- Window for a sensor that looks down for stairs from under a floor robot. It keeps dust and splashes off a sender and a receiver, both infrared.
- Three per robot, 300,000 a year.
- Datum: top centre of the housing, z up.
- Housing: two open cells side by side along x, each 12.4 × 8 mm at the top, 12 mm deep, narrowing 0.6° a side. An opaque rib of 1.2 mm parts them. The recess above is 30 × 11.6 mm.
- A screw boss ends level with the housing at x 17.5. The recess is open on that side, so the flange can reach over the boss.
- The sensor board lies on top of the cover and shares that screw. Its sender and receiver hang 5.3 mm below it, at x ±6.8.
- Light must not pass directly from sender to receiver.

The cover has to pass infrared and survive grit, so it is moulded in infrared-passing PC.

- It has two cups, one for each cell. The housing's rib stands between them and blocks the direct path. Only the 1 mm flange joins the cups, above the rib.
- Each cup is 11.8 mm deep, so its window ends 0.2 mm inside the housing's lower edge: protected, but with no deep hole to fill with fluff.
- The walls are 1.1 mm and the window 1.2 mm thick. The gap to the cell is 0.2 mm all round, and the cups taper with it.
- Inside, 9.8 × 5.4 mm is left for each component.
- The flange reaches out to one 2.5 mm hole, so a single screw holds cover and board.

Both cups open upward, and the tool needs no slides.

The part in CadQuery (millimetres):

```python
"""Drop cover. Hangs in its housing from z = 0, with a cup each for sender and receiver."""

import cadquery as cq

DRAFT = 0.6
DROP_L, DROP_W, DROP_FOOT_Z = 26, 8, 14
DROP_Z = 26
DROP_SCREW_X = 17.5
DROP_RIB = 1.2
SMALL = (2.2, 1.75, 2.5, 5)


def drop_cells(inset, r):
    """The two cells of a drop sensor, either side of the rib that keeps the sender's light off the receiver."""
    return (
        cq.Sketch()
        .rarray((DROP_L + DROP_RIB) / 2, 1, 2, 1)
        .rect((DROP_L - DROP_RIB) / 2 - 2 * inset, DROP_W - 2 * inset)
        .reset()
        .vertices()
        .fillet(r)
        .reset()
    )


depth = DROP_Z - DROP_FOOT_Z - 0.2

flange = (
    cq.Workplane("XY")
    .box(DROP_L + 2.4, DROP_W + 2.2, 1, centered=(True, True, False))
    .edges("|Z")
    .fillet(1.5)
)
ear = (
    cq.Workplane("XY")
    .center((12 + DROP_SCREW_X) / 2, 0)
    .slot2D(DROP_SCREW_X - 12 + 6, 6)
    .extrude(1)
)
cups = cq.Workplane("XY").placeSketch(drop_cells(0.2, 1)).extrude(-depth, taper=DRAFT)
pockets = (
    cq.Workplane("XY", origin=(0, 0, 1))
    .placeSketch(drop_cells(1.3, 0.6))
    .extrude(-(depth - 0.2), taper=DRAFT)
)
screw_hole = cq.Workplane("XY").center(DROP_SCREW_X, 0).circle(SMALL[2] / 2).extrude(1)

result = flange.union(ear).union(cups).cut(pockets).cut(screw_hole)
```
